A round steel stand carries a showroom robot of about 1 t. This piece is the stand's top. Datum: its centre, with x toward the robot's upright axis.

- Below: a drum of stainless steel 304, Ø1,080, centred; a column, Ø390 outside, at x = 330.
- Above, at x = 330: a seat ring, Ø510 with a 330 bore. A cable loop hangs through it into the column.
- A wooden deck, Ø2,170, lies on top. It is held from below by eight 6 mm countersunk wood screws on Ø1,200, the first at 22.5°, which must be reached from outside the drum.
- Eight M20 floor anchors stand below on Ø990, at 50, 90, 135, 180, 220, 250, 285 and 315°. A 42 mm socket must reach them from above.
- Supply leads rise at x = −300 in a Ø90 way. An arm must reach into the drum there.
- Three M16 hoist rings lift the bare stand, about 290 kg.
- Dry room; 12 a year.

The deck screws decide the outside. Their circle of 1,200 lies clear of the 1,080 drum, so a Ø1,300 plate overhangs the drum by 110 mm and the screws go in from below, outside it.

The plate is 15 mm S235, which welds readily to column and ring. The seam to the stainless drum takes 309L filler, as a plain steel one would leave it brittle. Three M16 threads on the same circle get 15 mm of engagement, nearly one diameter, for about 1 kN of stand weight each.

Plasma cutting makes all the large openings in one set-up:

- a Ø440 manhole centred at x = −220, which takes the leads and an arm;
- a Ø330 hole over the column, equal to the ring's bore, so no edge stands in the cable loop's way;
- eight Ø46 holes over the anchors, 2 mm clear round the socket.

Screw holes and threads are drilled in a jig after welding, so that they match the deck. The outer rim gets 0.5 mm chamfers, top and bottom, because hands meet it when the deck is out. The manhole's edges get the same 0.5 mm chamfers, top and bottom, because an arm reaches in past them and could be cut on the sharp edges that plasma leaves.

CAD program (CadQuery, mm):

```python
"""Head plate."""

import math
import cadquery as cq


def polar(radius, angle):
    return radius * math.cos(math.radians(angle)), radius * math.sin(math.radians(angle))


EDGE_BREAK = 0.5  # at 45 degrees, on the cut edges of plates that lie open to the hand
STAND_OFFSET = 330
ANCHOR_CIRCLE = 990
SPANNER_HOLE_D = 46
ANCHOR_ANGLES = (50, 90, 135, 180, 220, 250, 285, 315)  # all beside the robot's foot: with the deck slid out, a socket reaches each from above
HEAD_PLATE_D, HEAD_PLATE_T, MANHOLE_D = 1300, 15, 440
COLUMN_D = 390
DECK_SCREW_CIRCLE = 1200
LIFT_THREAD = 16

ANCHORS = [polar(ANCHOR_CIRCLE / 2, angle) for angle in ANCHOR_ANGLES]

# the disc with the manhole, where an arm reaches in
plate = (
    cq.Workplane("XY")
    .circle(HEAD_PLATE_D / 2)
    .moveTo(-MANHOLE_D / 2, 0)
    .circle(MANHOLE_D / 2)
    .extrude(HEAD_PLATE_T)
    .faces("|Z")
    .edges()
    .chamfer(EDGE_BREAK)
)

# Threads are plain, at their major diameter.
plate = (
    plate.faces(">Z")
    .workplane(origin=(0, 0, 0))
    .pushPoints([(STAND_OFFSET, 0)])
    .hole(COLUMN_D - 60)
    .faces(">Z")
    .workplane(origin=(0, 0, 0))
    .pushPoints(ANCHORS)
    .hole(SPANNER_HOLE_D)
    .faces(">Z")
    .workplane(origin=(0, 0, 0))
    .polarArray(DECK_SCREW_CIRCLE / 2, 60, 360, 3)
    .hole(LIFT_THREAD)
)

# deck screws, countersunk from below
result = (
    plate.faces("<Z")
    .workplane(origin=(0, 0, 0))
    .polarArray(DECK_SCREW_CIRCLE / 2, 22.5, 360, 8)
    .cskHole(6.6, 12, 90)
)
```
